Two 6008 ball bearings (40 mm bore, inner ring 49 mm outside) sit side by side on a fixed stub axle, and a crank turns round them. What's missing is the piece that holds their inner rings on.

The axle's end lies 0.5 mm behind the front face of the outer bearing and has three M6 threads, 13 mm deep, on a 22 mm circle. A cap that turns with the crank covers all this; its inside is 6.5 mm in front of the bearing's face. Nothing may touch the cap or the bearing's outer ring and seal. Side loads are small. We need 300 a year.

Room in front of the bearing is the limit: 6.5 mm to a cap that turns. A disc 5 mm thick leaves 1.5 mm, provided that no screw head stands out. The three M6 screws are therefore countersunk. Their 13.5 mm sinks take 3.45 mm of the thickness and leave 1.55 mm of straight hole below.

The disc is 48 mm across, 1 mm less than the inner ring, so it presses on that ring alone. Because the axle stops 0.5 mm short, the screws load the rings and not the axle's end. An M6 x 16 reaches 10.5 mm into the thread.

It is turned from C45 bar and parted off, then drilled, countersunk and blackened. The disc needs no bore, as the axle behind it is solid there.

The model, in OpenSCAD:

```openscad
// Crank washer.

$fn = 96;
eps = 0.01;

CLEAR_6 = 6.6;

CRANK_WASHER_PCD = 22;
CRANK_WASHER_HOLES = 3;
CRANK_WASHER_T = 5;
CRANK_WASHER_PROFILE = [[0, 0], [48, 0], [48, CRANK_WASHER_T - 0.5], [47, CRANK_WASHER_T], [0, CRANK_WASHER_T]];
CRANK_WASHER_SINK = 13.5;

// A bolt circle, with its first hole on +x.
module circle_of(pcd, count) {
    for (k = [0 : count - 1])
        rotate([0, 0, 360 * k / count])
            translate([pcd / 2, 0, 0])
                children();
}

// A solid of revolution about Z from (diameter, z) corners.
module turned(profile) {
    rotate_extrude()
        polygon([for (p = profile) [p[0] / 2, p[1]]]);
}

// Round hole, down from z = 0.
module bore(d, depth) {
    translate([0, 0, -depth - eps])
        cylinder(d = d, h = depth + 2 * eps);
}

// Countersink of 90 degrees, d across at z = 0.
module sink(d) {
    translate([0, 0, -d / 2])
        cylinder(r1 = 0, r2 = d / 2 + eps, h = d / 2 + eps);
}

difference() {
    turned(CRANK_WASHER_PROFILE);
    translate([0, 0, CRANK_WASHER_T])
        circle_of(CRANK_WASHER_PCD, CRANK_WASHER_HOLES) {
            bore(CLEAR_6, CRANK_WASHER_T);
            sink(CRANK_WASHER_SINK);
        }
}
```
